A weigher stands on top of a packing machine, on an open welded frame. Two long side tubes at the bottom and two at the top are joined by four legs. This part joins each pair of side tubes crosswise, in line with the legs.

Requirements:
- The side tubes are 30 × 30 × 2 mm stainless, and their inner faces are 260 mm apart.
- The weigher's floor lies on the upper pair and the cabinet's top under the lower pair, so the part may not stand above or below the tubes.
- If someone pushes the machine along by its weigher with 300 N, each joint takes a bending moment of about 11 N m.
- The frame is in plain sight, in rooms where food is packed, and gets wiped down.
- Four per machine, 2000 a year.

I use the frame's own tube, 30 × 30 × 2 mm in 304, sawn square to 260 mm and welded between the side tubes. It is flush above and below without fitting, the shop keeps one stock size, and nothing needs paint.

Strength isn't the limit. The section modulus is about 1870 mm³, so 11 N m gives 5.9 N/mm². What the tube brings over a flat bar is stiffness against twist as well as bending, which helps to hold the frame square.

There are no holes. All four places take the same piece, either way round. It can still be mixed up with the frame's fifth crosspiece, at the front of the lower pair: that one is the same tube and length, but has two holes in its top for the rivet nuts that hold the film former. The welder has to look for those holes before tacking.

The part in FreeCAD (millimetres):

```python
"""Stand tie."""

import FreeCAD as App
import Part
from FreeCAD import Vector

WALL = 2
TUBE = 30
BOX_W = 320


def rounded_bar(x, length, w, h, radius):
    bar = Part.makeBox(length, w, h, Vector(x, -w / 2, -h / 2))
    long_edges = [e for e in bar.Edges if abs(e.tangentAt(e.FirstParameter).x) > 0.9]
    return bar.makeFillet(radius, long_edges)


def box_tube(x, length, w=TUBE, h=TUBE):
    outer = rounded_bar(x, length, w, h, WALL + 1)
    inner = rounded_bar(x, length, w - 2 * WALL, h - 2 * WALL, 1)
    return outer.cut(inner)


result = box_tube(TUBE - BOX_W / 2, BOX_W - 2 * TUBE)
Part.show(result)
```
